A toy robot of 130 g runs on two of these endless tracks, indoors on tables, floors and mats. Each goes round two plain wheels 18 mm across and 14 mm wide, 48 mm apart, with a middle groove 3.4 mm wide and 2 mm deep. One wheel is driven; a turn on the spot asks for about 0.4 N from each track. The axles' play lets the wheels come together enough to take 0.9 mm out of the loop. The chassis hangs 9.0 mm below the axle line and must clear the ground by 2 mm, while claws can swing down to 12.6 mm above that line over the front wheel. A child stretches the track on by hand. Make 60,000 a year.

With no tensioner, the track must supply its own tension. I mould it in TPE of 55 Shore A, soft enough to stretch over the rims and to grip the floor. The inside of the loop measures 150.2 mm free against 152.6 round the wheels. Less the 0.9 mm of play, that is 1 per cent of stretch: 3 MPa x 18 mm² x 0.01 = 0.5 N from the band alone, and about 0.7 N with the lugs. I expect about 1 N of drive before slip, to be tested.

Twenty lugs 1.7 mm high stand on a 1.3 mm band, drawn 0.2 mm into the rims. Stretched on, the band lies on the rims and the lugs reach 12.0 mm from the axle, so the chassis clears the ground by 3.0 mm and the claws pass 0.6 mm above. Guide teeth 2.8 mm wide run in the groove with 0.3 mm on each side; they steer and don't drive.

The mould parts along the middle of the width, and lugs and teeth slope off towards both edges, so that nothing hooks in it. The loop is moulded as an oval with its upper run bowed by 3 mm.

CAD program (CadQuery, mm):

```python
"""Track. Drawn and moulded at its free length; stretched on its wheels, its upper run pulls nearly straight."""

import cadquery as cq

PITCH = 8
WHEEL_D = 18
WHEEL_W = 14
WHEELBASE = 6 * PITCH
BAND, TRACK_BOW = 1.1, 3  # the upper run bows up
TRACK_GRIP, TRACK_SHORT = 0.2, 0.8  # the free loop lies so far inside the rims, and its ends so much closer than the axles
LUGS, LUG_H, LUG_PHASE = 20, 1.7, 0.1
LUG_FOOT, LUG_TOP = (5.2, 13.2), (4.2, 8.8)  # along and across the track
GUIDE_H, GUIDE_FOOT, GUIDE_TOP = 1.5, (3.2, 2.8), (2.2, 2.2)
AXLE_Z = WHEEL_D / 2 + BAND + LUG_H


def track_line(radius):
    """The free loop, with that radius at its ends, anticlockwise from the right end of the lower run."""
    half = (WHEELBASE - TRACK_SHORT) / 2
    bow = (half**2 + TRACK_BOW**2) / (2 * TRACK_BOW)
    x, y = half + radius * half / bow, radius * (bow - TRACK_BOW) / bow
    return (
        cq.Workplane("XY")
        .moveTo(half, -radius)
        .threePointArc((half + radius, 0), (x, y))
        .threePointArc((0, radius + TRACK_BOW), (-x, y))
        .threePointArc((-half - radius, 0), (-half, -radius))
        .close()
    )


def track_block(foot, top, height, sunk):
    """A lug or guide tooth that stands on z = 0, its root sunk in the band."""
    return (
        cq.Workplane("XY")
        .rect(*foot)
        .workplane(offset=height)
        .rect(*top)
        .loft()
        .faces("<Z")
        .workplane(origin=(0, 0, 0))
        .rect(*foot)
        .extrude(sunk, taper=1)
    )


inside, outside = track_line(WHEEL_D / 2 - TRACK_GRIP), track_line(WHEEL_D / 2 + BAND)
lug, guide = track_block(LUG_FOOT, LUG_TOP, LUG_H, 0.7), track_block(GUIDE_FOOT, GUIDE_TOP, GUIDE_H, 0.5)
middle = track_line(WHEEL_D / 2 + BAND / 2).val()
stations = [(middle.positionAt((k + LUG_PHASE) / LUGS), middle.tangentAt((k + LUG_PHASE) / LUGS)) for k in range(LUGS)]

track = outside.extrude(WHEEL_W).cut(inside.extrude(WHEEL_W)).translate((0, 0, -WHEEL_W / 2))
for block, way in ((lug, 1), (guide, -1)):
    for at, along in stations:
        normal = along.cross(cq.Vector(0, 0, way))
        plane = cq.Plane(at + normal * (BAND / 2), along, normal)
        track = track.union(cq.Workplane(obj=block.val().moved(plane.location)))

# the lugs' tops follow the loop
result = track.intersect(track_line(AXLE_Z).extrude(2 * WHEEL_W).translate((0, 0, -WHEEL_W)))
```
